One sheet of the stator core in an eight-pole servo motor. The core is 109.5 mm long and is handled as one block before winding. All sizes are about its axis.

- Rotor: 72.8 mm across, with a running gap of about 0.6 mm. Its magnets cover 40° of each 45° pole and put up to 0.4 T in the gap.
- Field frequency: up to 200 Hz.
- Winding: twelve coils, each spanning 45°, every side in a slot of its own. A side has 32 turns of two 0.95 mm wires, 45 mm² of copper, with 0.35 mm film round it. Coils are drawn in from the bore.
- Housing: aluminium, bored 114 H7, fitted hot. It must still grip at 100 °C, and outgrows the core by 0.0013 mm a kelvin.
- Quantity: 1,314,000 a year.

At 200 Hz and more than a million sheets a year, 0.5 mm M400-50A from a progressive die is the plain choice; 219 sheets make the length.

Twelve coils with separate sides need 24 slots. The teeth are parallel, 3.8 mm wide. At 0.4 T each gathers 9.7 mm of the bore, so it carries 0.4 x 9.7 / 3.8 = 1.0 T, which leaves room for peak current. Behind the slots 5.7 mm of rim carries half a pole, 0.9 T. The slots have about 104 mm² for the copper and its film, and a 2.6 mm mouth lets the wires in.

The bore of 74 mm gives the 0.6 mm gap. The outside is 114.2 mm: of the 0.2 mm interference, 80 K of warming takes 0.1. Four half-round grooves in the rim take weld seams below the housing's bore. They lie behind teeth, where the rim is not cut by a slot.

CAD program (build123d, mm):

```python
"""Stator lamination."""

import math
from build123d import *

LAMINATION_T = 0.5
STATOR_D, STATOR_BORE = 114, 74
SHRINK_FIT = 0.2  # the frame goes on at 160 C; it outgrows the core by 0.0013 a kelvin, so the loosest pair still grips with 0.04 at 100 C
SLOTS, TOOTH_W, SLOT_MOUTH, SLOT_FROM, SLOT_TO, SLOT_CORNER = 24, 3.8, 2.6, 38.2, 51.4, 1.5
SLOT_STEP = 360 / SLOTS
SEAMS, SEAM_D = 4, 3  # grooves for the stack's weld seams


def slot_half(x, inset=0.0):
    """Half the width, at radius x, of a slot between parallel teeth."""
    half_step = math.radians(SLOT_STEP / 2)
    return x * math.tan(half_step) - (TOOTH_W / 2 + inset) / math.cos(half_step)


def slot_room(start, inset=0.0):
    """A slot along +x from that radius, smaller all round by inset."""
    end = SLOT_TO - inset
    with BuildSketch() as room:
        Polygon((start, -slot_half(start, inset)), (end, -slot_half(end, inset)), (end, slot_half(end, inset)), (start, slot_half(start, inset)), align=None)
        fillet(room.vertices().group_by(Axis.X)[-1], SLOT_CORNER - inset)
    return room.sketch


with BuildPart() as lamination:
    with BuildSketch():
        Circle((STATOR_D + SHRINK_FIT) / 2)
        Circle(STATOR_BORE / 2, mode=Mode.SUBTRACT)
        with PolarLocations(0, SLOTS, SLOT_STEP / 2):
            add(slot_room(SLOT_FROM), mode=Mode.SUBTRACT)
        with PolarLocations(STATOR_BORE / 2, SLOTS, SLOT_STEP / 2):
            Rectangle(4, SLOT_MOUTH, mode=Mode.SUBTRACT)
        with PolarLocations(STATOR_D / 2, SEAMS, 45):
            Circle(SEAM_D / 2, mode=Mode.SUBTRACT)
    extrude(amount=-LAMINATION_T)

result = lamination.part
```
